Under a folding deck table, this rail hinges one leg and locks a 12 mm cross bar 566.2, 662.2 or 758.2 mm to the left of the hinge axis and level with it; the bar comes from below and must stay caught when the table is lifted, though the legs then pull it toward the hinge at up to 57° off plumb. The top is 26 mm above the axis and takes 4 x 60 mm wood screws 16 mm deep, 30, 230, 480, 680 and 780 mm left; a batten tenon, 25 mm high, 8 mm thick and 16 mm long, enters the near face 44 mm right and 2 mm up. The leg is on the far face, its 9 mm sleeve ending 18.5 mm in, with a 14 mm washer and screw head 5.4 mm beyond that may not stand proud. Under load the bar pushes 807 N away from the hinge and 222 N up; 300 a year, outdoors.

Three hooked slots, routed from the side in a teak rail 869 x 48 x 24 mm, do the locking. Each roof is 6 mm above the hinge line, so the seated bar lies on it. The end wall leans at 60° and guides the bar home.

When lifted, the bar drops 8 mm into a pocket. The nib's pocket side stands at 75°, steeper than the 57° pull, so the bar can't climb it. A 13 mm gap over the nib lets it out by hand, and the mouth is a 24 mm funnel.

Above a slot 20 x 24 mm remains; the 807 N acts 16 mm below its middle and makes about 10 MPa there. Beyond the last seat 49 mm of wood takes the thrust.

Screw heads sink 4 mm, which leaves 16 mm of thread for the top. The hinge hole is 9.5 mm, with a 14.5 mm recess 6 mm deep that hides washer and screw.

The model, in FreeCAD:

```python
"""Back rail: y is up, the near face looks along +z, and the legs are on the -z side.

The origin lies level with the hinge axis and 355 mm to its left, in the middle of the rail's thickness.
"""

import FreeCAD as App
import Part
from FreeCAD import Vector
from math import cos, radians, sin, tan

BOARD = 24
PLAY = 0.3  # in a joint that epoxy fills
MORTISE_DEPTH = 17
RELIEF_R, RELIEF_IN = 2.1, 1.45  # the cutter runs out in each corner of a mortise
ARM = 435  # from the point where the legs cross to the hinge, and to the locking bar
LEAN = 49.4  # of the legs above that point, from level, with the bar in the seat nearest the hinge
EDGE_R = 2
HINGE_X, HINGE_DROP = 355, 26
RAIL_FROM, RAIL_TO, RAIL_H = -458, 411, 48
BATTEN_TENON = (25, 8)
SLOTS, SLOT_PITCH = 3, 96
SLOT_W = 13  # between roof and nib
NIB_AT, NIB_R = 18, 1.5  # from the seat
SLANT, FLARE = 60, 45
LIP, RAMP = 8, 75
SCREW_XS = (-425, -325, -125, 125, 325)  # between the crossings of the strips that make up the top
SCREW_D = 4
SCREW_SUNK = 4
SCREW_HOLE = 4.5
SCREW_SINK = 10
BAR_D = 12
RUNNING_HOLE = 9.5
PAN_RECESS_D = 14.5
PAN_RECESS = 6
RAIL_BOTTOM = HINGE_DROP - RAIL_H
REACH = 2 * ARM * cos(radians(LEAN))  # hinge to locking bar
BATTEN_X = RAIL_TO - BOARD / 2
CONE_SUNK = SCREW_SINK / 2 - SCREW_D  # a screw's head lies so far below the rim of its cone
SINK_DEPTH = SCREW_SUNK - CONE_SUNK  # of the counterbore, down to its cone
NIB = (NIB_AT, BAR_D / 2 - SLOT_W - NIB_R)  # the centre of its crest
SEAT_XS = [HINGE_X - REACH - i * SLOT_PITCH for i in range(SLOTS)]


def edge_at(shape, point):
    """The edge whose middle lies nearest the point."""
    return min(shape.Edges, key=lambda edge: edge.CenterOfMass.distanceToPoint(point))


def mortise(tenon):
    """Fits a square tenon on all four sides."""
    width, thickness = (size + PLAY for size in tenon)
    pocket = Part.makeBox(
        width, thickness, 2 * MORTISE_DEPTH, Vector(-width / 2, -thickness / 2, -MORTISE_DEPTH)
    )
    x, y = width / 2 - RELIEF_IN, thickness / 2 - RELIEF_IN
    reliefs = [
        Part.makeCylinder(RELIEF_R, 2 * MORTISE_DEPTH, Vector(i * x, j * y, -MORTISE_DEPTH))
        for i in (-1, 1)
        for j in (-1, 1)
    ]
    return pocket.multiFuse(reliefs).removeSplitter()


def on_wall(centre, offset, slope, y):
    """The point at height y of a wall that rises toward -x and passes centre at offset."""
    return Vector(centre[0] + offset / sin(radians(slope)) - (y - centre[1]) / tan(radians(slope)), y, 0)


def on_crest(angle):
    """The point of the nib's crest at an angle from +x."""
    return Vector(NIB[0] + NIB_R * cos(radians(angle)), NIB[1] + NIB_R * sin(radians(angle)), 0)


def hook_slot():
    """Up the mouth, over the nib, into the seat; the seated bar lies on the origin."""
    r, floor, below = BAR_D / 2, RAIL_BOTTOM + LIP, RAIL_BOTTOM - NIB_R
    far = [on_wall(NIB, NIB_R + SLOT_W, FLARE, y) for y in (below, r)]
    hollows = [*[on_wall((0, 0), -r, SLANT, y) for y in (r, floor)], on_wall(NIB, -NIB_R, 180 - RAMP, floor)]
    start, end = 90 - SLANT, 90 + RAMP
    crest = Part.Arc(on_crest(end), on_crest((start + end) / 2), on_crest(start)).toShape()
    walls = Part.makePolygon(
        [on_crest(start), on_wall(NIB, NIB_R, SLANT, below), *far, *hollows, on_crest(end)]
    )
    profile = Part.Face(Part.Wire([crest, *walls.Edges]))
    slot = profile.translated(Vector(0, 0, -BOARD)).extrude(Vector(0, 0, 2 * BOARD))
    for corner, radius in [(far[1], NIB_R + SLOT_W), *[(corner, r) for corner in hollows]]:
        slot = slot.makeFillet(radius, [edge_at(slot, corner)])
    return slot


out = -1

inside = -out * BOARD / 2
middle_x, middle_y = (RAIL_FROM + RAIL_TO) / 2, RAIL_BOTTOM + RAIL_H / 2
part = Part.makeBox(RAIL_TO - RAIL_FROM, RAIL_H, BOARD, Vector(RAIL_FROM, RAIL_BOTTOM, -BOARD / 2))
rounded = [
    Vector(middle_x, RAIL_BOTTOM, inside),
    Vector(middle_x, RAIL_BOTTOM, -inside),
    Vector(RAIL_FROM, middle_y, -inside),
    Vector(RAIL_TO, middle_y, -inside),
]
part = part.makeFillet(EDGE_R, [edge_at(part, point) for point in rounded])

slot = hook_slot()
for x in SEAT_XS:
    part = part.cut(slot.translated(Vector(x, 0, 0)))

hinge = Vector(HINGE_X, 0, inside)
part = part.cut(Part.makeCylinder(RUNNING_HOLE / 2, BOARD, hinge, Vector(0, 0, out)))
part = part.cut(Part.makeCylinder(PAN_RECESS_D / 2, PAN_RECESS, hinge, Vector(0, 0, out)))

part = part.cut(
    mortise(BATTEN_TENON)
    .rotated(Vector(0, 0, 0), Vector(0, 0, 1), 90)
    .translated(Vector(BATTEN_X, middle_y, inside))
)

up = Vector(0, 1, 0)
for x in SCREW_XS:
    bottom = Vector(x, RAIL_BOTTOM, 0)
    rim = Vector(x, RAIL_BOTTOM + SINK_DEPTH, 0)
    part = part.cut(Part.makeCylinder(SCREW_SINK / 2, SINK_DEPTH, bottom, up))
    part = part.cut(Part.makeCone(SCREW_SINK / 2, 0, SCREW_SINK / 2, rim, up))
    part = part.cut(Part.makeCylinder(SCREW_HOLE / 2, RAIL_H, bottom, up))

result = part.removeSplitter()
Part.show(result)
```
